A sample rack gets hot under a lamp, and the floor of its vacuum chamber should stay cool. Two equal strips carry the rack and let it slide out for cleaning.

- Datum: the middle of the rack, on the bottom of a shallow seat in the aluminium floor; y to the rear.
- The rack's flat aluminium base is 100 x 100 mm. Its underside runs 3 mm above the seat's bottom.
- The seat is 100.5 mm wide and reaches from y = -51.5 to 50.25.
- M3 threads in the floor: x = ±38, y = ±30. The screws are countersunk and nothing may stand above the sliding face.
- Rack, trays and samples weigh under 1 kg.
- Samples reach 150 °C; the floor stays below 70 °C.
- Clean vacuum with oxygen radicals; no grease.
- Two per machine, 120 a year.

The strip has to insulate, slide without grease and stay clean in vacuum at 150 °C. PEEK does all of this, and at 120 a year it is simply milled from sheet.

Each strip is 10 x 98 x 3 mm. The length supports the rack's base almost from end to end and fits inside the seat. The width leaves 1.6 mm beside each countersink, which is 6.7 mm across. A load under 10 N asks for no more, and a narrow strip passes less heat. With 0.25 W/mK, both strips together conduct at most 0.25 x 2 x 0.010 x 0.098 / 0.003 = 0.16 W per degree. Aluminium strips would conduct several hundred times as much. The four screws come on top. They are stainless, with 15 W/mK, and their flush heads can touch the rack. Each then has 1.9 mm of head, with a mean section of 16 mm², and 1.1 mm of shank, with 7 mm²: 0.0019 / (15 x 0.000016) + 0.0011 / (15 x 0.000007) = 18 degrees per watt. All four add up to 4 / 18 = 0.2 W per degree, which makes about 0.4 W per degree in all. From a rack at 150 °C to a floor at 70 °C that is 0.4 x 80 = 32 W, more than half of it through the screws. No sum here shows that the floor stays below 70 °C; that has to be measured with the lamp on.

The 3 mm are given by the rack's height. The countersinks are 1.9 mm deep, so the heads lie flush and 1.1 mm of PEEK remains below them. This must change: sunk 0.3 mm deeper, the heads no longer touch the rack, and 0.8 mm of PEEK below them is still enough. That leaves little more than the strips' own 0.16 x 80 = 13 W. The corners are rounded to R2.

CAD program (OpenSCAD, mm):

```openscad
// Rack runner, about the middle of its underside, which lies on the seat's bottom
// at x = 38 or x = -38 from the brief's datum.

$fn = 96;

SIDES = [-1, 1];
SCREW = 3;
CLEAR = 3.4;
RUNNER = [10, 98, 2];  // width, height, radius
RUNNER_T = 3;
RUNNER_SCREW = 30;
eps = 0.01;

// Clearance hole for an ISO 10642 head, going down from the origin.
module countersink(d, clear, depth) {
    translate([0, 0, -depth - eps])
        cylinder(d = clear, h = depth + 2 * eps);
    // The head's cone is 45 degrees, so it widens by eps above the face.
    translate([0, 0, -0.62 * d])
        cylinder(r1 = d / 2, r2 = 1.12 * d + eps, h = 0.62 * d + eps);
}

// A rounded rectangle (width, height, radius), raised along z.
module slab(size, thickness) {
    linear_extrude(thickness)
        offset(r = size[2])
            square([size[0] - 2 * size[2], size[1] - 2 * size[2]], center = true);
}

difference() {
    slab(RUNNER, RUNNER_T);
    for (s = SIDES)
        translate([0, s * RUNNER_SCREW, RUNNER_T])
            countersink(SCREW, CLEAR, RUNNER_T);
}
```
